- 20,000 a year of a rigid connector that joins a soft rubber suction cup to a robot's hollow stud and passes the vacuum.
- Datum: the flat seat against which the cup's collar rests. "Up" is towards the robot, "down" into the cup.
- Up: an M5 x 0.8 stud enters 4.5 mm, seals with a 9 mm nylon washer and is tightened to 1.5 N m by spanner. The washer face may be 12 mm up at most.
- Down, the cup's inside when relaxed: mouth 9.7 mm across, narrowing to an 8.7 mm bore that ends at 3.5; a groove 11.2 mm across from 3.5 to 4.1, tapering to a 10.2 mm throat at 5.5; the back of the face at 10.7.
- The face rises under vacuum and must be stopped after 3 mm. Its air holes are 1.5 mm at the centre, and 0.9 mm on 4.5 and 7.5 mm circles; all need a way out.
- The cup pushes on by hand, seals, and holds against 8 N.
- Mass: 13 g at most. Oil traces, alcohol wiping.

The cup's bore sets the lower end. A 9.5 mm stem stretches it 9% and seals; an 11.2 mm barb leaves a 0.85 mm shoulder, which 8 N loads to only 0.29 MPa. The 20 degree cone starts at 9.2 mm, so it enters the 9.7 mm mouth freely.

Below it a 6.5 mm nose ends at 10.7 − 3 = 7.7 mm and stops the face just inside the outer holes. A slot 2 mm wide and 1 mm deep lets their air into the bore.

An 11.2 mm barb needs 12 mm hexagon bar, which also gives the spanner flats. Free-cutting brass is turned from both ends, slotted and nickel plated. It weighs about 11 g.

The 4.2 mm tap drill runs right through as the air bore. The thread has 5 mm of full depth plus 1.2 mm of run-out, so the stud can't bottom. A 10 mm boss, 10.5 mm up, carries the washer.

CAD program (CadQuery, mm):

```python
"""Fitting."""

from math import cos, radians, tan
import cadquery as cq

cup_h = 14  # from the rim of the cup's lip up to the seat, which is z = 0 here
dish = 0.3  # the face is hollow, so that the vacuum spreads beyond the holes
face_t = 3  # of the cup's face, at the middle
total_h = 24.5  # from the rim of the cup's lip up to the washer face; the fitting alone is 18.2 long
hex_af = 12  # spanner size 12, ISO 272
hex_h = 5
hex_corner_d = 13.6  # the corners are turned to a narrow land
hex_chamfer_angle = 30
boss_d = 10
boss_chamfer = 0.2
boss_root_r = 0.5
thread_d = 5
thread_pitch = 0.8
thread_depth = 5  # of full thread
tap_lead = 1.5 * thread_pitch  # the thread runs out over this length, drawn at full diameter
mouth_d = 5.5
air_d = 4.2  # the tap drill runs right through as the air bore
stem_d = 9.5  # wide, since the core that moulds the cup's inside leaves through the bore that fits it
stem_l = 3.5  # the cup's ledge is as high, and 0.15 less when stretched, so it drops freely behind the barb
barb_d = 11.2  # dry, its shoulder holds the cup against over twice the pull-off
barb_l = 3
barb_land = 0.3
barb_angle = 20  # lead cone, so gentle that the ledge slides and does not roll; under vacuum it also backs the cup's neck
nose_d = 6.5
nose_chamfer = 0.2  # outside and in the bore
nose_root_r = 0.5
slot_w = 2  # across the nose; it keeps the chamber and the outer holes open to the bore
slot_depth = 1
stroke = 3  # until the face lands on the nose, under about 3 N or 0.3 bar
fitting_h = total_h - cup_h
floor_z = dish + face_t
spigot_l = cup_h - floor_z - stroke
nose_l = spigot_l - stem_l - barb_l
tap_depth = thread_depth + tap_lead
tip_d = barb_d - 2 * (barb_l - barb_land) * tan(radians(barb_angle))
hex_chamfer_slope = tan(radians(hex_chamfer_angle))
hex_chamfer_h = (hex_corner_d - hex_af) / 2 * hex_chamfer_slope

# Hexagon bar
bar = (
    cq.Workplane("XY")
    .workplane(offset=-spigot_l)
    .polygon(6, hex_af / cos(radians(30)))
    .extrude(spigot_l + fitting_h)
)

# Turned outline: nose, barb, stem, the hexagon's chamfers and corners, boss
outline = (
    cq.Workplane("XZ")
    .moveTo(0, -spigot_l)
    .lineTo(nose_d / 2 - nose_chamfer, -spigot_l)
    .lineTo(nose_d / 2, nose_chamfer - spigot_l)
    .lineTo(nose_d / 2, nose_l - spigot_l - nose_root_r)
    .tangentArcPoint((nose_root_r, nose_root_r))
    .lineTo(tip_d / 2, nose_l - spigot_l)
    .lineTo(barb_d / 2, -stem_l - barb_land)
    .lineTo(barb_d / 2, -stem_l)
    .lineTo(stem_d / 2, -stem_l)
    .lineTo(stem_d / 2, 0)
    .lineTo(hex_af / 2, 0)
    .lineTo(hex_corner_d / 2, hex_chamfer_h)
    .lineTo(hex_corner_d / 2, hex_h - hex_chamfer_h)
    .lineTo(hex_af / 2, hex_h)
    .lineTo(boss_d / 2 + boss_root_r, hex_h)
    .tangentArcPoint((-boss_root_r, boss_root_r))
    .lineTo(boss_d / 2, fitting_h - boss_chamfer)
    .lineTo(boss_d / 2 - boss_chamfer, fitting_h)
    .lineTo(0, fitting_h)
    .close()
    .revolve(360, (0, 0, 0), (0, 1, 0))
)

# Air way: countersunk M5 port, air bore, chamfered mouth in the nose
air_way = (
    cq.Workplane("XZ")
    .polyline([
        (0, fitting_h),
        (mouth_d / 2, fitting_h),
        (thread_d / 2, fitting_h - (mouth_d - thread_d) / 2),
        (thread_d / 2, fitting_h - tap_depth),
        (air_d / 2, fitting_h - tap_depth),
        (air_d / 2, nose_chamfer - spigot_l),
        (air_d / 2 + nose_chamfer, -spigot_l),
        (0, -spigot_l),
    ])
    .close()
    .revolve(360, (0, 0, 0), (0, 1, 0))
)

# Air slot across the nose
slot = (
    cq.Workplane("XY")
    .workplane(offset=-spigot_l)
    .rect(tip_d, slot_w)
    .extrude(slot_depth)
)

result = bar.intersect(outline).cut(air_way).cut(slot)
```
